A dry-gas shield on a laboratory bench has an end wall at left and right, and this is that wall. Measured from its lower front corner, it closes the ends of a front wall 190 mm high, of a deck whose top is at 290 mm and which runs from 125 to 389 mm back, and of a rear wall from 389 to 399 mm; these are 10 mm thick and butt against its inner face. Between front wall and deck the shield stays open for sight and hands; someone may lean on the deck's edge with 50 N, nitrogen gets spilled, and 80 walls are needed a year.

The neighbours give the depth of 399 mm and the heights of 190 and 290 mm. What is left to settle is the upper front edge. It runs straight from the front wall's top to the deck's front edge, 125 mm back and 100 mm up, so that nothing of the wall stands in the way of the forearms.

The wall is acrylic, which solvent cement joins to neighbours of the same material, and 10 mm thick. It stands on its own edge without a foot, and all cemented joints lie on its flat inner face, so its outline needs no slots or steps. The deck's 50 N shears its cemented edge, 264 x 10 mm, with only 0.02 MPa. Bending counts for more: on the deck's inner edge, up to 196 mm from the wall, the 50 N loads this joint with 50 x 196 / (264 x 10² / 6) = 2.2 MPa if it holds the deck alone. A sound, fully hardened joint bears several times that.

Splashes of nitrogen boil off the wall, but a pool against its foot can crack it: a surface chilled suddenly by 216 K is pulled with up to 3000 x 0.00007 x 216 / (1 - 0.35) = 70 MPa, about what acrylic bears. After such a spill the wall is looked over. If it is cracked, the whole shield is replaced, as the cemented wall does not come off.

It is one flat outline without holes, cut by laser from sheet. The cement reaches the cut edges at front, top and rear and would craze them, so the wall is first annealed for 4 hours at 80 °C and cooled slowly. As both its faces are alike, the same piece serves left and right.

The part in CadQuery (millimetres):

```python
"""Shield side, drawn flat: x runs to the rear, y up, z through the thickness.

The origin lies on the lower edge, 157 behind the lower front corner.
"""

import cadquery as cq

ACRYLIC = 10
SHIELD_FRONT = -157
SHIELD_REAR = 242
SHIELD_H = 290
SHIELD_LOW = 190
DECK_FRONT = -32

result = (
    cq.Workplane("XY")
    .polyline(
        [
            (SHIELD_FRONT, 0),
            (SHIELD_REAR, 0),
            (SHIELD_REAR, SHIELD_H),
            (DECK_FRONT, SHIELD_H),
            (SHIELD_FRONT, SHIELD_LOW),
        ]
    )
    .close()
    .extrude(ACRYLIC)
)
```
